In the nose of a light show drone, a round satellite antenna must sit high under the roof, with the compass board below it. One bracket carries both. Datum: the antenna's axis where it meets the frame plate's top face; x forward, z up.

- Antenna: 43 mm across, 23 g, its flat base at z = 22, the edge round the base rounded to 0.6 mm. It is glued on.
- The frame plate has 2.6 mm holes at (±9, ±15) for 2.2 mm tapping screws from below.
- Compass board: top face at z = 14.5, with 2.6 mm holes at (15, ±7) for the same kind of screw, from below.
- The shell's inner wall stands at x = 23.7 just above the antenna's base.
- Nothing near the compass may be magnetic.
- A hard landing brings about 20 g, or 4.5 N from the antenna.
- 5,000 a year, outdoors.

Glass-filled nylon is non-magnetic and stiff, and one moulding replaces a table, four pillars and two board spacers.

The deck is 1.5 mm thick. A rim 1.2 mm high and 1.2 mm thick centres the antenna with 0.2 mm of play all round. That brings the edge to a radius of 22.9 mm, 0.8 mm short of the shell. A 20 mm hole in the middle saves material under the antenna.

Four legs taper from 5.8 mm at the deck to 5.4 mm at the foot, so they leave the mould. Solid legs would sink the deck's surface above them, so they are cored from above. The last few millimetres keep a 1.75 mm pilot for the screws. Two bosses, 5 mm across, hang 6 mm below the deck and put the compass board at its height. Roots are rounded to 0.5 mm.

CAD program (build123d, mm):

```python
"""Antenna bracket. A round table on four hollow legs, with two bosses for the compass; z from the frame plate's top face."""

import math
from build123d import *

UP, DOWN = (Align.CENTER, Align.CENTER, Align.MIN), (Align.CENTER, Align.CENTER, Align.MAX)
CORNERS = [(1, 1), (-1, 1), (-1, -1), (1, -1)]
TAPPING_PILOT = 1.75
ARM_Z = 88.5
ROOT_R = 0.5  # where a boss or a wall rises from a moulding
BOSS_D = 5
ANTENNA_X, ANTENNA_D = 65, 43
ANTENNA_Z = 110.5
DECK_T, DECK_RIM, LEG_D = 1.5, 1.2, 5.4
BRACKET_LEGS = [(9 * a, 15 * b) for a, b in CORNERS]
COMPASS_SCREWS = [(80, 7), (80, -7)]
COMPASS_DROP = 6


def tapered(d, height, at, draft=1):
    """A round pin or boss, d across at its root, that narrows over its height; a negative height points down."""
    plane = Plane(at, z_dir=(0, 0, math.copysign(1, height)))
    return Solid.make_cone(d / 2, d / 2 - abs(height) * math.tan(math.radians(draft)), abs(height), plane)


def circles_at(part, z, *diameters):
    """The round edges at the height z that are about one of those sizes."""
    return [edge for edge in part.edges().filter_by(GeomType.CIRCLE) if abs(edge.arc_center.Z - z) < 0.01 and any(abs(2 * edge.radius - d) < 0.1 for d in diameters)]


deck = ANTENNA_Z - ARM_Z
with BuildPart() as bracket:
    with Locations((0, 0, deck - DECK_T)):
        Cylinder(ANTENNA_D / 2 + 0.2 + DECK_RIM, DECK_T + DECK_RIM, align=UP)
    with Locations((0, 0, deck)):
        Cylinder(ANTENNA_D / 2 + 0.2, DECK_RIM, align=UP, mode=Mode.SUBTRACT)
        Cylinder(10, DECK_T, align=DOWN, mode=Mode.SUBTRACT)
    for x, y in BRACKET_LEGS:
        add(tapered(LEG_D + 0.4, DECK_T - deck, (x, y, deck - DECK_T), 0.6))
        add(tapered(3.2, 6 - deck, (x, y, deck), 0.6), mode=Mode.SUBTRACT)
        with Locations((x, y, 0)):
            Cylinder(TAPPING_PILOT / 2, 7, align=UP, mode=Mode.SUBTRACT)
    for x, y in COMPASS_SCREWS:
        add(tapered(BOSS_D, -COMPASS_DROP, (x - ANTENNA_X, y, deck - DECK_T)))
        with Locations((x - ANTENNA_X, y, deck - DECK_T - COMPASS_DROP)):
            Cylinder(TAPPING_PILOT / 2, COMPASS_DROP, align=UP, mode=Mode.SUBTRACT)
    fillet(circles_at(bracket, deck - DECK_T, LEG_D + 0.4, BOSS_D) + circles_at(bracket, deck, ANTENNA_D + 0.4), ROOT_R)

result = bracket.part
```
